Two tyres, turning against each other, shoot 20 mm foam balls downward at up to 4.9 m/s. This part turns the balls round and sends them up through the robot's deck. The datum is the floor, on the vertical line through the middle of the tyres' gap.

- Tyres: 68 mm across, 26 mm wide, axes 85 mm up and 43 mm to either side. Their gap is 18 mm.
- The balls must stay in the middle of the tyres' width from the moment they drop in.
- Way up: 43 mm along the tyres' axes from the datum line. The deck has a 23 mm hole there, and a tube of 22 mm bore continues above it.
- Deck: underside at 72 mm, open round the tyres. Two M3 screws pass through it, 18 mm to either side of the way up.
- Keep at least 20 mm off the floor.
- One a year.

The way down and the way up are parallel and 43 mm apart. The gentlest bend between them is a half circle of 21.5 mm radius. The bore is 22 mm, matching the tube above and leaving a ball 2 mm of room.

A closed, curved tube can't be milled in one piece, so it is sintered from PA12 powder. It needs no supports inside, and loose powder leaves through both open ends. The wall is 1.5 mm, since a foam ball weighs almost nothing. The underside lies 26 mm above the floor.

Two fins, 2.9 mm thick, rise from the inlet to 112 mm, one on each side of the ball. They stand 22.2 mm apart and keep it in the middle of the tyres. They are 12 mm wide, so they pass through the 18 mm gap with 3 mm to spare on either side.

The rim round the inlet is 26 mm wide, and the play in the screw holes lets it swing 1 mm sideways. At a height of 68 mm it would clear the running tyres by only 0.5 mm and could rub on one. So the inlet is at 65 mm, which leaves 2 mm.

A 3 mm flange at the outlet takes the two deck screws and carries the whole part.

The part in build123d (millimetres):

```python
"""Feed bend. Drawn in its place in the robot: the brief's datum is at x = -167, y = 0, z = 0, and x runs along the tyres' axes. It hangs under the deck; two fins rise through the nip and keep the ball in the middle of the tyres."""

from build123d import *

M3_CLEAR = 3.4
DECK_Z = 72
ROLLER_W = 26
ROLLER_X = -180
NIP_X = ROLLER_X + ROLLER_W / 2
CHUTE_D, CHUTE_WALL, RISER_X, BEND_Z, INLET_Z = 22, 1.5, -124, 60, 65  # the inlet's rim clears the tyres by 2 mm
FIN_T, FIN_W, FIN_TOP, CHUTE_SCREW, CHUTE_FLANGE = 3, 12, 112, 18, 3
UNDER = (Align.CENTER, Align.CENTER, Align.MAX)
CHUTE_SCREWS = [(RISER_X, j * CHUTE_SCREW) for j in (-1, 1)]


def pipe(path, diameter):
    with BuildPart() as part:
        with BuildSketch(Plane(path @ 0, z_dir=path % 0)):
            Circle(diameter / 2)
        sweep(path=path)
    return part.part


def chute_flange():
    with BuildSketch() as flange:
        with Locations((RISER_X, 0)):
            SlotOverall(2 * CHUTE_SCREW + 12, CHUTE_D + 2 * CHUTE_WALL - 6, rotation=90)
        with Locations(CHUTE_SCREWS):
            Circle(M3_CLEAR / 2, mode=Mode.SUBTRACT)
    return flange.sketch


outside, r = CHUTE_D + 2 * CHUTE_WALL, (RISER_X - NIP_X) / 2
with BuildLine(Plane.XZ) as path:
    Line((NIP_X, INLET_Z), (NIP_X, BEND_Z))
    ThreePointArc((NIP_X, BEND_Z), (NIP_X + r, BEND_Z - r), (RISER_X, BEND_Z))
    Line((RISER_X, BEND_Z), (RISER_X, DECK_Z))
tube, bore, flange = pipe(path.wire(), outside), pipe(path.wire(), CHUTE_D), chute_flange()
with BuildPart() as part:
    add(tube)
    with Locations((NIP_X, 0, INLET_Z)):
        Box(CHUTE_D + 2 * FIN_T, outside + 1, 6, align=UNDER)
    with BuildSketch(Plane.XY.offset(DECK_Z)):
        add(flange)
    extrude(amount=-CHUTE_FLANGE)
    add(bore, mode=Mode.SUBTRACT)
    with BuildSketch(Plane.XZ.shift_origin((NIP_X, 0, 0))):
        inner, outer = CHUTE_D / 2 + 0.1, CHUTE_D / 2 + FIN_T
        Polygon((inner, INLET_Z), (outer, INLET_Z), (outer, FIN_TOP), (outer - 1, FIN_TOP), (inner, FIN_TOP - 6), align=None)
        mirror(about=Plane.YZ)
    extrude(amount=FIN_W / 2, both=True)

result = part.part
```
